- Closes a vacuum pump's motor end and carries its bearing, motor and connections.
- x from the housing joint, positive inward; (y, z) and angles from the rotor axis, y toward the drive.
- Housing: 150 wide, bore 120×8.5 with a 20° lead-in over its first 3 mm, M6 at radius 68, every 90° from 45°.
- Drag stators on x −22: outer 110.7 across, 3 mm pin at radius 53.5, 28°; inner bored 52 at x 9–20, 54 below, M4 at radius 41, 30/150/285°, 12 mm exhaust hole at (0, 39).
- Motor 44×28, x −8 to 20.
- Bearing 22×7 from x −36, in 2 mm rubber cords; retainer M26×1 from x −43; oil cup M40×1 behind.
- Felt 40.6×3 at x −25; eight 2.5 mm rods, radius 16.
- Outlet M18×1.5 (0, 39); G 1/8 vent (0, −50), purge (50, 0).
- Drive case on y 76: M4 at x −42/−8, z ±29; feedthrough 10.8 at x −29.5, M3 at z ±13.
- Vacuum inside; 600 yearly.

Bearing, motor and drag stators must share one axis, so a single block of 6061-T6 carries them all. It is milled outside, and its seats are turned.

A tower 52 mm across rises inside a 111 mm well. It leaves 4 mm of wall round the motor and centres the inner stator on its outside. From the rear the bores step down from 40 to 26, 22.2 and 16 mm, so cup, retainer and bearing all go in from there.

The 8 mm spigot has a groove that squeezes a 3 mm cord by 23%. Atmosphere presses the base on with 0.101 × π/4 × 120² = 1,140 N, which relieves the four M6 screws.

The gas passages are straight drillings. The vent's 4 mm hole opens in the well's floor; the purge hole runs into the motor leads' passage, so purge gas reaches motor and bearing. A bay in the motor room's wall takes the leads past the felt.

The part in CadQuery (millimetres):

```python
"""Base. The rotor axis is z here and x in the brief; x and y here are the brief's y and z. Names that end in _X are places along the rotor axis."""

from math import cos, hypot, radians, sin
import cadquery as cq

HALF = 75
SHOULDER = 31
SPIGOT_D = 120
SPIGOT_L = 8
CORD, SQUEEZED, CORD_ROOM = 2, 1.5, 2.6  # the small O-rings
GLAND_DEEP = 2.3
GLAND_W = 3.8
SEAL_LEAD = 3
PILOT = 0.03
M3_D, M3_PITCH = 3, 0.5
M4_D, M4_PITCH = 4, 0.7
M6_CLEAR, M6_SINK = 6.6, 11


def polar(r, angle):
    return r * cos(radians(angle)), r * sin(radians(angle))


def circle_of(r, count, start=0):
    return [polar(r, start + k * 360 / count) for k in range(count)]


BASE_SCREWS = circle_of(68, 4, 45)
BASE_SINK = 15
FLOOR_X = -22
OUTER_ROOT = 107
WELL_D, TOWER_D, TOWER_FOOT_D, TOWER_X = 111, 52, 53, 20
DRAG_TURN = 11
DRAG_SCREWS = [polar(41, angle) for angle in (30, 150, 285)]
DRAG_TAP = 9.5
KEY_D = 3
KEY_DEEP = 7.5
KEY_TURN = 17
KEY_AT = polar(OUTER_ROOT / 2, DRAG_TURN + KEY_TURN)
BEARING_X = -36
BEARING_D = 22
BEARING_W = 7
RETAINER_X = BEARING_X - SQUEEZED
RETAINER_D = 26
OIL_X = -43
OIL_THREAD = 40
RODS = circle_of(16, 8, 22.5)
ROD_HOLE = 2.6
MOTOR_D = 44
MOTOR_L = 28
MOTOR_ROOM_D = 40
MOTOR_ROOM_X = -25
MOTOR_X = TOWER_X - MOTOR_L
BASE_L, BASE_FRONT, BASE_CHEEK, BASE_BACK, BASE_BEVEL, BASE_FILLET = 53, 63, 64.5, 76, 40, 11
PAD_H, PAD_W, PAD_L, PAD_R, PAD_STEP, PAD_STEP_L = 2, 119, 51.5, 5, 0.4, 10.5
BASE_SIDE = [(BASE_CHEEK - HALF - SHOULDER, BASE_CHEEK), (-SHOULDER, HALF), (BASE_BACK - BASE_BEVEL, HALF), (BASE_BACK, HALF - BASE_BEVEL)]
BASE_OUT = [(SPIGOT_D - PILOT, 0), (SPIGOT_D - PILOT, SPIGOT_L, 0.3), (TOWER_D - PILOT, SPIGOT_L), (TOWER_D - PILOT, TOWER_X, 0.5)]
BASE_GLAND = (SPIGOT_D - 2 * GLAND_DEEP, SEAL_LEAD, SEAL_LEAD + GLAND_W)
SEAT_D, SEAT_X = BEARING_D + 0.2, BEARING_X + BEARING_W + SQUEEZED
BASE_REAR = [(OIL_THREAD + 2 * CORD_ROOM, -BASE_L), (OIL_THREAD + 2 * CORD_ROOM, SQUEEZED - BASE_L), (OIL_THREAD, SQUEEZED - BASE_L), (OIL_THREAD, OIL_X),
             (RETAINER_D, OIL_X), (RETAINER_D, RETAINER_X), (SEAT_D, RETAINER_X, 0.5), (SEAT_D, SEAT_X), (16, SEAT_X)]
BASE_MOTOR = [(16, MOTOR_ROOM_X), (MOTOR_ROOM_D, MOTOR_ROOM_X), (MOTOR_ROOM_D, MOTOR_X), (MOTOR_D, MOTOR_X), (MOTOR_D, TOWER_X, 0.5)]
BASE_GROOVES = [(OIL_THREAD + 0.4, OIL_X - 2, OIL_X), (RETAINER_D + 0.4, RETAINER_X - 2, RETAINER_X),
                (BEARING_D + 2 * SQUEEZED, BEARING_X + (BEARING_W - CORD_ROOM) / 2, BEARING_X + (BEARING_W + CORD_ROOM) / 2)]
OUTLET_AT, OUTLET_THREAD, OUTLET_PITCH, EXHAUST_D, PORT_TAP = (0, 39), 18, 1.5, 12, 15
VENT_AT, PURGE_AT, G18, G18_PITCH, G18_TAP, BLEED_D = (0, -50), (50, 0), 9.728, 0.907, 14, 4  # ports G 1/8
PURGE_D = round(G18 - G18_PITCH, 1)  # the purge port's core hole runs on into the leads' passage
LEADS_X, LEADS_D, LEADS_END, FEED_SCREWS, FEED_TAP = FLOOR_X - 7.5, 11, 20, (-13, 13), 6.5
BAY_D, BAY_L, BAY_Y = 20, 10, 14.5  # a bay in the motor room's wall takes the leads past the catch felt
COOLER_SCREWS, COOLER_TAP = [(-45, z) for z in (-20, 20)], 9.5  # M4, for a water block or a fan under high gas load
VENT_RING = 10
VENT_RECESS = VENT_RING + 2 * CORD - 0.3  # pinches the ring, which stays when the screw is out
CASE_SCREWS, CASE_TAP = [(x, y) for x in (-42, -8) for y in (-29, 29)], 9.5


def corners(outline):
    """An outline as (radius, z) points, with its chamfers cut."""
    points = []
    for k, (d, z, *size) in enumerate(outline):
        if not size:
            points.append((d / 2, z))
            continue
        for d1, z1, *_ in (outline[k - 1], outline[(k + 1) % len(outline)]):
            share = size[0] / hypot((d1 - d) / 2, z1 - z)
            points.append(((d + (d1 - d) * share) / 2, z + (z1 - z) * share))
    return points


def turned(outside):
    """A solid body of revolution."""
    outline = outside + [(0, outside[-1][1]), (0, outside[0][1])]
    return cq.Workplane("XZ").polyline(corners(outline)).close().revolve(360, (0, 0, 0), (0, 1, 0))


def level(z):
    return cq.Workplane("XY", origin=(0, 0, z))


def holes(plane, places, d, depth):
    """Cylinders that reach from a plane into the metal behind it."""
    return plane.pushPoints(places).circle(d / 2).extrude(-depth)


def tapped(plane, places, d, lead, depth):
    """Blind threads, with the tap drill's hole three pitches deeper."""
    return holes(plane, places, d, depth).union(holes(plane, places, round(d - lead, 1), depth + 3 * lead))


def mirrored(half):
    return half + [(y, -z) for y, z in half[::-1]]


front = cq.Workplane("ZY", origin=(-BASE_FRONT, 0, 0))
back = cq.Workplane("YZ", origin=(BASE_BACK, 0, 0))
rear = cq.Workplane("YX", origin=(0, 0, -BASE_L))  # places on it are (y, x)

block = (
    cq.Workplane("XY")
    .polyline(mirrored([(-BASE_FRONT, BASE_CHEEK), *BASE_SIDE]))
    .close()
    .extrude(-BASE_L)
    .edges("|Z")
    .edges(">>X[1]")
    .fillet(BASE_FILLET)
)
pad = front.moveTo(-PAD_L / 2, 0).rect(PAD_L, PAD_W).extrude(PAD_H).edges("|X and <Z").fillet(PAD_R)
step = front.moveTo(-PAD_STEP_L / 2, 0).rect(PAD_STEP_L, PAD_W).extrude(PAD_H + PAD_STEP)

gland_d, gland_low, gland_high = BASE_GLAND
gland = level(gland_low).circle(HALF).circle(gland_d / 2).extrude(gland_high - gland_low)
spigot = turned(BASE_OUT).cut(gland)

# well for the drag stages
well = level(FLOOR_X).circle(WELL_D / 2).circle(TOWER_FOOT_D / 2).extrude(SPIGOT_L - FLOOR_X)

base = (
    block.union(pad)
    .union(step)
    .union(spigot)
    .cut(well)
    .cut(turned(BASE_REAR + BASE_MOTOR + [(TOWER_D, TOWER_X), (TOWER_D, TOWER_X + 1)]))
)
for d, low, high in BASE_GROOVES:
    base = base.cut(level(low).circle(d / 2).extrude(high - low))

base = (
    base.copyWorkplane(rear)
    .pushPoints(BASE_SCREWS)
    .cboreHole(M6_CLEAR, M6_SINK, BASE_SINK)
    .pushPoints([OUTLET_AT[::-1]])
    .cboreHole(EXHAUST_D, OUTLET_THREAD + 2 * CORD_ROOM, SQUEEZED)
)
for bore in (
    tapped(rear, [OUTLET_AT[::-1]], OUTLET_THREAD, OUTLET_PITCH, PORT_TAP),
    tapped(rear, [VENT_AT[::-1], PURGE_AT[::-1]], G18, G18_PITCH, G18_TAP),
    holes(rear, [VENT_AT[::-1], PURGE_AT[::-1]], VENT_RECESS, SQUEEZED),
    tapped(rear, [at[::-1] for at in COOLER_SCREWS], M4_D, M4_PITCH, COOLER_TAP),
    holes(rear, [VENT_AT[::-1]], BLEED_D, BASE_L + FLOOR_X),  # vent gas enters between the drag stages
    holes(rear, [PURGE_AT[::-1]], PURGE_D, BASE_L + LEADS_X),  # purge gas follows the leads to motor and bearing
    holes(level(MOTOR_ROOM_X), RODS, ROD_HOLE, MOTOR_ROOM_X - OIL_X),
    tapped(level(FLOOR_X), DRAG_SCREWS, M4_D, M4_PITCH, DRAG_TAP),
    holes(level(FLOOR_X), [KEY_AT], KEY_D, KEY_DEEP),
    holes(level(MOTOR_ROOM_X + BAY_L), [(BAY_Y, 0)], BAY_D, BAY_L),
    holes(back, [(0, LEADS_X)], LEADS_D, BASE_BACK - LEADS_END),
    holes(back, [(0, LEADS_X)], LEADS_D + 2 * CORD_ROOM, SQUEEZED),
    tapped(back, [(y, LEADS_X) for y in FEED_SCREWS], M3_D, M3_PITCH, FEED_TAP),
    tapped(back, [(y, x) for x, y in CASE_SCREWS], M4_D, M4_PITCH, CASE_TAP),
):
    base = base.cut(bore)

result = base
```
